In a lifting arm, a carriage rises and falls on track rollers between upright guides. Each guide is fixed to the inside of a 10 mm steel side plate.

- Rollers: 52 mm diameter, 25 mm wide, hardened. They run from 9 to 34 mm off the plate.
- The guide's running face stands 26 mm from the roller axis.
- Two rollers, 100 mm apart, travel 130 mm.
- Load: up to 4.5 kN from one roller, square to the running face, when the arm hits its end stop.
- On two of the four guides, a rubber pad 22 × 44 mm is glued to the back.
- Any guide must fit any side plate without adjustment, though the two are drilled separately.
- It must not wear into a groove.
- 240 a year.

Hardened rollers would wear a soft guide, so the rail is C45: sawn, milled, induction hardened and ground. The rollers sweep 130 + 100 = 230 mm. A length of 300 mm leaves 35 mm beyond them at each end.

The section is 20 × 32 mm. Standing 32 mm off the plate, it carries 23 mm of the roller's 25 mm width.

Three M8 threads clamp it to the plate, and two 8 mm dowels 140 mm apart take the side load. With a roller 115 mm from the middle, the nearer dowel takes 4.5 × 185 / 140 = 5.9 kN, or 118 MPa in shear.

Two round holes would have to match the plate's spacing exactly. One dowel therefore has a round hole and the other a slot, 10 mm long and 8.02 mm wide. The slot forgives 1 mm each way along the rail and still holds the rail sideways.

The part in CadQuery (millimetres):

```python
"""Lift rail, drawn lying along x. z = 0 lies on the side plate, and the rail stands off it toward -z; the rollers run on its +y face."""

import math
import cadquery as cq

M8 = 8
G18, G14, G38 = 9.73, 13.16, 16.66  # ISO 228 pipe threads, by their major diameter
PITCH = {5: 0.8, 6: 1, 8: 1.25, 10: 1.5, 12: 1.75, 16: 2, 20: 1.5, 24: 2, 25: 1.5, 30: 1.5, 35: 1.5, 60: 2, G18: 0.907, G14: 1.337, G38: 1.337}
CORE = {5: 4.2, 6: 5, 8: 6.8, 10: 8.5, 12: 10.2, 16: 14, 20: 18.5, 24: 22, G14: 11.8, G38: 15.25}  # tap drills
RAIL_TAP = 13
DOWEL = 8
DOWEL_L = 24
GRIP_FIT = 0.02
SIDE_T = 10
RAIL_T = 20
RAIL_H = 32
LIFT_RAIL_L = 300
LIFT_SCREWS = (-135, 0, 135)
LIFT_DOWELS = (-70, 70)
RAIL_SLOT_L, RAIL_SLOT_W, DOWEL_DEPTH = 10, DOWEL + GRIP_FIT, DOWEL_L - SIDE_T + 2  # a rail's second dowel has 1 of room each way along the rail


def drilled(d, depth):
    """Blind hole down from the origin, ending in the drill's point."""
    point = d / 2 * math.tan(math.radians(31))
    return (
        cq.Workplane("XZ")
        .polyline([(0, 0), (d / 2, 0), (d / 2, -depth), (0, -depth - point)])
        .close()
        .revolve(360, (0, 0), (0, 1))
    )


def tapped(d, depth):
    """Blind thread down from the origin, drilled three pitches deeper."""
    thread = cq.Workplane("XY").circle(d / 2).extrude(-depth)
    return drilled(CORE[d], depth + math.ceil(3 * PITCH[d])).union(thread)


length = LIFT_RAIL_L
screws = LIFT_SCREWS
dowels = LIFT_DOWELS

part = (
    cq.Workplane("XY")
    .rect(length, RAIL_T)
    .extrude(-RAIL_H)
    .pushPoints([(dowels[0], 0)])
    .hole(DOWEL)
    .pushPoints([(dowels[1], 0)])
    .slot2D(RAIL_SLOT_L, RAIL_SLOT_W)
    .cutBlind(-DOWEL_DEPTH)
)
screw_hole = tapped(M8, RAIL_TAP)
for x in screws:
    part = part.cut(screw_hole.translate((x, 0, 0)))

result = part
```
